Half a turn of a hand-operated crank slides this part along a latch arm, so that it catches a keeper on an oven's door and draws it shut. Pull: 60 N at most.

Datum: the crank's axis, with the part drawn back. Forward is toward the keeper; depths go toward the cabinet from the guide's lips, on which the part slides.

- Guide: 32.6 mm wide inside, with corners of 1.2 mm inside radius, from 23 mm behind the axis to 16 mm in front. Its lips leave 24 mm open between them. A disc turns 1.6 mm above the lips.
- Crank: a 5 mm pin at 5.5 mm radius, passing over the top from rear to front. This part must stop it 7° past centre at both ends.
- Keeper: a lip 1.2 mm thick, 0.4 to 1.6 mm deep, pointing forward and ending 35 mm in front. Under it is a pocket 2.4 mm high and 4.7 mm long.

Released, the part must clear the lip. Wiped with alcohol; 600 a year.

The part is a flat slide with a rolled nose, laser-cut from 1.2 mm stainless 304. In the 1.6 mm between lips and disc that leaves 0.2 mm of play on each side.

The nose is an open hem with a 1.2 mm inside radius. Both edges of the keeper's lip bear in it, so the lip centres itself. The tip reaches back 2.5 mm under the lip; the 10.9 mm stroke then frees it by 8.4 mm.

The pull acts 1.8 mm below the middle of the sheet. Across the 21 mm wide nose that gives 60 × 1.8 × 6 / (21 × 1.2²) = 21 MPa, low for 304.

The body is 31.2 mm wide, which keeps it off the radii in the guide's corners, and laps each guide lip by 3.6 mm. Its tail ends 22 mm behind the axis, so 27 mm stay guided when the hook is out.

The crank pin runs in a cross slot 5.2 mm wide. The slot runs mostly upward, and its lower end stops the pin 7° past centre, where the door's pull holds the latch shut. That is 0.67 mm below the axis, with the body in the middle of its guide. Raised 0.4 mm to the disc, the body meets the radius of a guide corner after √(1.2² − 0.8²) − 0.5 = 0.4 mm to either side, or 0.5 mm if it also tilts. A pin that pushes it all the way down thus stops at asin((0.67 + 0.5) / 5.5) = 12° at most, and one that finds it all the way up at asin((0.67 − 0.5) / 5.5) = 2° at least. Both are past centre, so the latch holds there too, and draws the door at most 0.1 mm less.

The model, in OpenSCAD:

```openscad
// Latch hook. The slide; the crank pin runs in its cross slot, whose end stops the crank past centre.
// From the crank's axis x runs forward and y down; z runs away from the cabinet, and the guide's lips carry the slide at z = 7.7.

$fn = 96;
eps = 0.01;

CORNER = 2;
HOOK_T = 1.2;
LATCH_PLAY = 0.2;
KEEPER_BEND = 31.5;
KEEPER_LIP = 3.5;
KEEPER_RISE = 2.5;
HOOK_Z = KEEPER_RISE + 4.5 * HOOK_T;  // the keeper's lip lies in the middle of the hook's bend
HOOK_BEND = KEEPER_BEND + KEEPER_LIP - HOOK_T * cos(30);  // the lip's two edges bear in it
HOOK_W = 31.2;
HOOK_NOSE_W = 21;
HOOK_TAPER = [23, 31];
HOOK_TIP = 1.5;
HOOK_TAIL = -22;
DISC_Z = HOOK_Z + HOOK_T + LATCH_PLAY;
CRANK = 5.5;
CRANK_D = 5;
PAST_CENTRE = 7;
CRANK_AT = [-CRANK * cos(PAST_CENTRE), CRANK * sin(PAST_CENTRE)];

half = HOOK_W / 2;
nose = HOOK_NOSE_W / 2;

// Points of an arc about a centre, from one angle to another.
function arc(centre, r, from, to, steps = $fn / 2) =
    [for (i = [0:steps]) let (a = from + (to - from) * i / steps) centre + r * [cos(a), sin(a)]];

module slot(start, end, width) {
    hull()
        for (p = [start, end])
            translate(p) circle(d = width);
}

// The strip and its open hem in x, z, bent to an inside radius of one thickness.
module section() {
    centre = [HOOK_BEND, HOOK_Z - HOOK_T];
    polygon(concat(
        [[HOOK_TAIL - eps, HOOK_Z + HOOK_T]],
        arc(centre, 2 * HOOK_T, 90, -90),
        [centre + [-HOOK_TIP, -2 * HOOK_T], centre + [-HOOK_TIP, -HOOK_T]],
        arc(centre, HOOK_T, -90, 90),
        [[HOOK_TAIL - eps, HOOK_Z]]
    ));
}

// The outline in x, y: a wide body with rounded corners, tapering to the nose.
module plan() {
    taper_r = 2 * CORNER;
    taper_angle = atan((half - nose) / (HOOK_TAPER[1] - HOOK_TAPER[0]));
    taper_x = HOOK_TAPER[0] - taper_r * tan(taper_angle / 2);

    hull() {
        for (side = [-1, 1]) {
            translate([HOOK_TAIL + CORNER, side * (half - CORNER)]) circle(CORNER);
            translate([taper_x, side * (half - taper_r)]) circle(taper_r);
        }
        translate([0, -nose]) square([HOOK_TAPER[1], HOOK_NOSE_W]);
    }
    translate([0, -nose]) square([HOOK_BEND + 3 * HOOK_T, HOOK_NOSE_W]);
}

difference() {
    intersection() {
        rotate([90, 0, 0])
            linear_extrude(HOOK_W + 2 * eps, center = true) section();
        linear_extrude(DISC_Z) plan();
    }
    translate([0, 0, HOOK_Z - eps])
        linear_extrude(DISC_Z - HOOK_Z + eps)
            slot([CRANK_AT[0], CRANK_AT[1] - LATCH_PLAY / 2], [CRANK_AT[0], -CRANK], CRANK_D + LATCH_PLAY);
}
```
